This part joins barrel, motor and belt cover of an electric cylinder. 144 a year, indoors.

Datum: the screw's axis and the face toward the barrel; y points to the motor.
- Barrel: 62 mm square, M6 threads 18 mm deep at (±23, ±23).
- Bearing block: a flange 54.95 mm in diameter and 4 mm thick, clamped between barrel and this part. The outer rings of its bearings, 32 mm in diameter, end flush with the flange and bear on this part. An 18 mm spacer on the screw runs from the inner rings through this part to the screw's pulley.
- Motor: at y = 90, sliding from 88 to 91 to tension the belt. Flange 80 mm square, pilot 70 x 3 mm, four 6.6 mm holes on a 90 mm circle. Its 48 mm pulley reaches within 4 mm of the datum face.
- Belt: 47 mm wide over both runs, 15 to 42 mm from the datum face with its float.
- The cover encloses the rest of the belt and copies this part's outline. M6 screws at (±32, 0) and (±17, 123); 4 mm dowels at (±33, 41).
- Axial force 5.4 kN, both ways.

Bearing seat, motor pilot and dowels must agree, so I mill the part from a block of 6061-T6 in two set-ups. It is 82 x 167 x 30 mm.

The belt side has a pocket 16 mm deep and 49 mm wide along the runs, 1 mm clear of the belt on each side. At the motor it goes right through, for the pulley. Pilot recess, screw slots and pulley opening are all drawn out by the 3 mm of travel. The motor's nuts lie in channels that stop them turning.

The barrel's screws are the tight spot, because two of them lie over the belt's runs. Their counterbores go 24 mm deep, so the 6 mm heads end 2 mm below the pocket's floor. Under each head 6 mm remain: 1350 N / (π x 10 x 6) = 7 MPa of shear. M6 x 20 screws then reach 14 mm into the barrel.

A 55 mm recess, 4 mm deep, takes the bearing block's flange. Its floor, 10 mm thick, also holds the bearings' outer rings; the 26 mm hole in it clears the spacer by 4 mm all round.

The model, in build123d:

```python
"""Belt housing. Barrel and motor stand on its face z = HOUSING."""

import math
from build123d import *

CLEAR = {3: 3.4, 4: 4.5, 5: 5.5, 6: 6.6, 8: 9, 10: 11, 12: 13.5}
COUNTERBORE = 11  # for M6
LEAD_IN = 0.5
EDGE_BREAK = 0.3  # of the outline's edges, on both faces
SIDES = (1, -1)
BOX_WIDTH = 82
BOX_BELOW = 36
BOX_ABOVE = 131
BOX_CORNER = 4
HOUSING = 30
CENTRES = 90
SLIDE = (-2, 1)  # the motor's travel for the belt's tension
POCKET = 51
POCKET_WAIST = 49
HOUSING_POCKET = 16
COVER_BOLTS = [(32, 0), (-32, 0)]
TOP_BOLTS = [(17, 123), (-17, 123)]
DOWELS = [(33, 41), (-33, 41)]
DOWEL = 4
DOWEL_DEPTH = 10
THREAD_DEPTH, NUT_CHANNEL, NUT_DEPTH, LOCKNUT_ROOM = 15, 10.2, 18, 26  # the last is the hole round the screw's spacer
BARREL_SINK = HOUSING_POCKET + 8  # the heads of the barrel's screws lie below the floor of the belt's pocket, clear of the belt's edge
MOTOR_PILOT = 70
PILOT_HEIGHT = 3
MOTOR_CIRCLE = 90
MOTOR_BOLTS = MOTOR_CIRCLE / math.sqrt(2)
BARREL_BOLTS = 46
CARRIER_FLANGE = 55
CARRIER_LIP = 4
UP = (Align.CENTER, Align.CENTER, Align.MIN)
DOWN = (Align.CENTER, Align.CENTER, Align.MAX)
CUT = Mode.SUBTRACT


def square(pitch, x=0, y=0):
    return [(x + i * pitch / 2, y + j * pitch / 2) for i in SIDES for j in SIDES]


def tapped(points, d, depth, face):
    """Blind threads in a face: at the major diameter, with the tap drill's hole below."""
    pitch = {5: 0.8, 6: 1, 8: 1.25}[d]
    drill, bottom = {5: 4.2, 6: 5, 8: 6.8}[d], depth + 3 * pitch
    with Locations(*[face * Pos(p) for p in points]):
        Cylinder(d / 2, depth, align=DOWN, mode=CUT)
        Cylinder(drill / 2, bottom, align=DOWN, mode=CUT)


def under(z):
    """A face that looks down, with y kept."""
    return Pos(0, 0, z) * Rot(0, 180, 0)


def box_outline():
    with BuildSketch() as outline:
        with Locations((0, (BOX_ABOVE - BOX_BELOW) / 2)):
            RectangleRounded(BOX_WIDTH, BOX_ABOVE + BOX_BELOW, BOX_CORNER)
    return outline.sketch


def slide_slot(x, y, width):
    """A hole drawn out by the motor's travel."""
    with Locations((x, y + sum(SLIDE) / 2)):
        SlotCenterToCenter(SLIDE[1] - SLIDE[0], width, rotation=90)


def nut_channel(x, y):
    """Holds a motor screw's nut against turning, over the motor's travel."""
    with Locations((x, y + sum(SLIDE) / 2)):
        RectangleRounded(NUT_CHANNEL, NUT_CHANNEL + 2 + SLIDE[1] - SLIDE[0], 3.2)


def belt_pocket():
    with BuildSketch() as pocket:
        Circle(POCKET / 2)
        slide_slot(0, CENTRES, POCKET)
        Rectangle(POCKET_WAIST, CENTRES, align=(Align.CENTER, Align.MIN))
    return pocket.sketch


front = Plane.XY.offset(HOUSING)
with BuildPart() as part:
    extrude(box_outline(), HOUSING)
    chamfer(part.edges().group_by(Axis.Z)[0] + part.edges().group_by(Axis.Z)[-1], EDGE_BREAK)
    extrude(belt_pocket(), HOUSING_POCKET, mode=CUT)
    with BuildSketch():
        Circle(LOCKNUT_ROOM / 2)
        slide_slot(0, CENTRES, POCKET)
        for x, y in square(MOTOR_BOLTS, 0, CENTRES):
            slide_slot(x, y, CLEAR[6])
    extrude(amount=HOUSING, mode=CUT)
    with BuildSketch():
        for x, y in square(MOTOR_BOLTS, 0, CENTRES):
            nut_channel(x, y)
    extrude(amount=NUT_DEPTH, mode=CUT)
    with BuildSketch(front):
        slide_slot(0, CENTRES, MOTOR_PILOT + 0.1)
    extrude(amount=-PILOT_HEIGHT - LEAD_IN, mode=CUT)
    with Locations(front):
        Cylinder(CARRIER_FLANGE / 2, CARRIER_LIP, align=DOWN, mode=CUT)
    with Locations(*[under(0) * Pos(p) for p in square(BARREL_BOLTS)]):
        CounterBoreHole(CLEAR[6] / 2, COUNTERBORE / 2, BARREL_SINK)
    tapped(COVER_BOLTS + TOP_BOLTS, 6, THREAD_DEPTH, under(0))
    with Locations(*DOWELS):
        Cylinder(DOWEL / 2 - 0.005, DOWEL_DEPTH, align=UP, mode=CUT)

result = part.part
```
